This part joins deck, gearmotor and both wheels on the left of a tracked toy robot. From the driven axle and the part's inner face as datum: an idler axle with a keyed stud (9.9 mm round over 8.1 square, clamping 3 mm) sits 100 mm ahead; three like studs come through 20 mm higher, at 20, 40 and 60 mm ahead, from connector legs 4 mm thick on the inner face; the sprocket's journal, 9.9 mm and slightly tapered, reaches from its web, 18 mm outside, to 3.7 mm inside. The gearmotor lies inside, 20 mm wide and 13.5 deep, rising 3° toward the front, under a cover with 2.3 mm holes 15 mm behind and 51.5 mm ahead of the shaft. The sprocket bears 38 N at 18 mm outside, the motor stalls at 0.18 N m, and 5,000 are needed a year.

A wheel load 18 mm outside the plate shouldn't reach the gearmotor, so the plate grows a sleeve that carries the sprocket itself. It ends at 17.7 mm, 0.3 short of the web. At its root 38 N × 15 mm on a 15 mm tube with a 10 mm bore gives about 2 MPa.

On the inside, a round pad and two ribs hold the motor 4.5 mm off the face. That clears the 4 mm connector legs and the end of the journal. Two bosses rise 18 mm, level with the motor's back, and take the cover's tapping screws.

The plate is 3 mm thick to suit the studs. It is 130 mm long below, where the wheels are, and only 105 mm above.

ABS is moulded with the sleeve in one half and pad and bosses in the other. The bore is 10.2 mm at its outer end and narrows inward by 0.6° a side, so its pin draws outward.

The model, in CadQuery:

```python
"""Left side plate. x = 0 lies 40 mm ahead of the driven axle, and +x points to the rear; y = 0 runs through the axles.

z = 0 is the inner face, and +z points outward; the motor sits 4.5 mm inside that face.
"""

import math
import cadquery as cq

PITCH = 20  # hole grid
PLATE = 3  # plate thickness
HOLE_D, HOLE_SQUARE = 10.2, 8.4  # a round hole laid over a square one
PLAY = 0.3  # between moulded pieces that slide or turn; it comes off the stud or shaft
EDGE_R = 0.3  # on the rims of plates, nuts and bolt heads
LEAD_IN = 0.4
DRAFT = 0.6
REACH = 11.5  # from a connector's corner to its studs
PILOT_D = 1.55
BOSS_D = 4.6
PILOT_L = 7.5
IDLER_X, SPROCKET_X = -3 * PITCH, 2 * PITCH
EDGE = 2 * PITCH + REACH  # from the robot's middle to the plate's inner face
SIDE_TOP_END, SIDE_LOW_END = 35, 60  # rear ends of a side plate's two rows
TRACK_Y = 69.5
HUB_D = 15
SLEEVE_END = TRACK_Y - PLAY - EDGE  # a side plate's sleeve carries the sprocket right under the track
MOTOR_W = 20
MOTOR_T = 13.5
MOTOR_PAD = 4.5
MOTOR_TILT = 3
MOTOR_SCREWS = (15, -51.5)


def lean(height, angle=DRAFT):
    return height * math.tan(math.radians(angle))


def screw_boss(height, depth, diameter=BOSS_D):
    """A boss on z = 0 with the pilot hole of a tapping screw in its top."""
    boss = cq.Workplane(obj=cq.Solid.makeCone(diameter / 2 + lean(height), diameter / 2, height))
    pilot = cq.Solid.makeCone(PILOT_D / 2 - lean(depth) / 2, PILOT_D / 2 + lean(depth) / 2, depth,
                              pnt=cq.Vector(0, 0, height - depth))
    mouth = cq.Solid.makeCone(PILOT_D / 2 - 0.1, PILOT_D / 2 + 0.3, 0.4, pnt=cq.Vector(0, 0, height - 0.4))
    return boss.cut(cq.Workplane(obj=pilot)).cut(cq.Workplane(obj=mouth))


def rib(length, thickness, height):
    """A drafted rib on z = 0; length and thickness are those of its top."""
    return (
        cq.Workplane("XY")
        .rect(length + 2 * lean(height), thickness + 2 * lean(height))
        .extrude(height, taper=DRAFT)
    )


half = PITCH / 2
plate = (
    cq.Workplane("XY")
    .polyline([(IDLER_X - half, -half), (SIDE_LOW_END, -half), (SIDE_LOW_END, half), (SIDE_TOP_END, half),
               (SIDE_TOP_END, 3 * half), (IDLER_X - half, 3 * half)])
    .close()
    .extrude(PLATE)
)
plate = plate.edges("|Z").edges("not <X").fillet(5)
plate = plate.edges("|Z").edges("<X").fillet(half)
plate = plate.faces("|Z").edges().fillet(EDGE_R)

hole_places = [(IDLER_X, 0), (-PITCH, PITCH), (0, PITCH), (PITCH, PITCH)]
round_holes = cq.Workplane("XY").pushPoints(hole_places).circle(HOLE_D / 2).extrude(PLATE)
square_holes = cq.Workplane("XY").pushPoints(hole_places).rect(HOLE_SQUARE, HOLE_SQUARE).extrude(PLATE)
plate = plate.cut(round_holes).cut(square_holes)

# sleeve
sleeve = cq.Solid.makeCone(HUB_D / 2, HUB_D / 2 - lean(SLEEVE_END - PLATE), SLEEVE_END - PLATE,
                           pnt=cq.Vector(SPROCKET_X, 0, PLATE))
plate = plate.union(cq.Workplane(obj=sleeve))

# motor seat
seat = cq.Workplane(obj=cq.Solid.makeCone(HUB_D / 2, HUB_D / 2 - 0.1, MOTOR_PAD))
for x in (-24, -14):
    seat = seat.union(rib(1.6, MOTOR_W - 5, MOTOR_PAD).translate((x, 0, 0)))
for x in MOTOR_SCREWS:
    seat = seat.union(screw_boss(MOTOR_PAD + MOTOR_T, PILOT_L, 5).translate((x, 0, 0)))
seat = (
    seat.rotate((0, 0, 0), (1, 0, 0), 180)
    .rotate((0, 0, 0), (0, 0, 1), -MOTOR_TILT)
    .translate((SPROCKET_X, 0, 0))
)
plate = plate.union(seat)

# bearing of the sprocket
bearing = (
    cq.Workplane("XZ", origin=(SPROCKET_X, 0, 0))
    .polyline([(0, -MOTOR_PAD), (HOLE_D / 2 - lean(SLEEVE_END + MOTOR_PAD), -MOTOR_PAD),
               (HOLE_D / 2, SLEEVE_END - LEAD_IN), (HOLE_D / 2 + LEAD_IN, SLEEVE_END), (0, SLEEVE_END)])
    .close()
    .revolve(360, (0, 0, 0), (0, 1, 0))
)
result = plate.cut(bearing)
```
